- Inside a turbine's foot box, this part carries the rail with the cable terminals, so that the rail's screws need not pierce the box's wall.
- Datum: middle of the box's back wall, y up.
- The box is 317 mm wide and 397 mm high inside.
- Four studs, 14 mm in diameter and tapped M6, stand 12 mm out from the back wall at x = ±125, y = ±135 mm.
- The rail is 260 mm long and lies level at y = -10 mm. Its end slots are at x = ±112.5 mm. 4.2 mm sheet screws hold it and reach 8.5 mm behind it.
- Rail and terminals weigh 0.54 kg; the fitter also pushes stiff 35 mm² wires into them.
- The box is gasketed, but damp air can condense in it.
- One per turbine, 12 a year.

A flat sheet on the four studs is enough, as the load is mostly the fitter's hand.

- **Size 280 × 300 mm:** the stud holes lie 15 mm from the edges, so each stud's whole face supports the sheet. About 18 mm stays free at each side of the box and 48 mm above and below.
- **Thickness 2 mm:** the sheet screws cut their own thread in 3.3 mm holes. Their tips stand 6.5 mm out behind, well inside the 12 mm gap, so they never touch the box's wall.
- **Stud holes 6.6 mm:** they give the M6 screws some play for the welded studs.

The sheet is bought already galvanised. That protects it inside a closed box without painting, and laser cutting is then the only operation. The corners are rounded to 5 mm.

The model, in OpenSCAD:

```openscad
// Box panel. The origin is the middle of its rear face, 12 mm in front of the box's back wall; y is up.

$fn = 96;

CLEAR_6 = 6.6;  // clearance hole for M6
PANEL = [280, 300];
PANEL_R = 5;
PANEL_T = 2;
PANEL_STUDS = [250, 270];
RAIL_L = 260;
RAIL_Y = -10;
RAIL_PITCH = 25;
RAIL_SCREW = 3.3;
eps = 0.01;

function corners(w, h) = [for (x = [-1, 1], y = [-1, 1]) [x * w / 2, y * h / 2]];

// In the rail's last slots.
function rail_screws(length, y = 0) =
    [for (side = [-1, 1]) [side * RAIL_PITCH * (floor(length / RAIL_PITCH) - 1) / 2, y]];

// Holes at points, between two heights.
module drill(points, d, span) {
    for (p = points)
        translate([p[0], p[1], span[0] - eps])
            cylinder(d = d, h = span[1] - span[0] + 2 * eps);
}

module panel(size, studs, rail, rows) {
    difference() {
        linear_extrude(PANEL_T)
            offset(r = PANEL_R)
                square([size[0] - 2 * PANEL_R, size[1] - 2 * PANEL_R], center = true);
        drill(corners(studs[0], studs[1]), CLEAR_6, [0, PANEL_T]);
        for (y = rows)
            drill(rail_screws(rail, y), RAIL_SCREW, [0, PANEL_T]);
    }
}

panel(PANEL, PANEL_STUDS, RAIL_L, [RAIL_Y]);
```
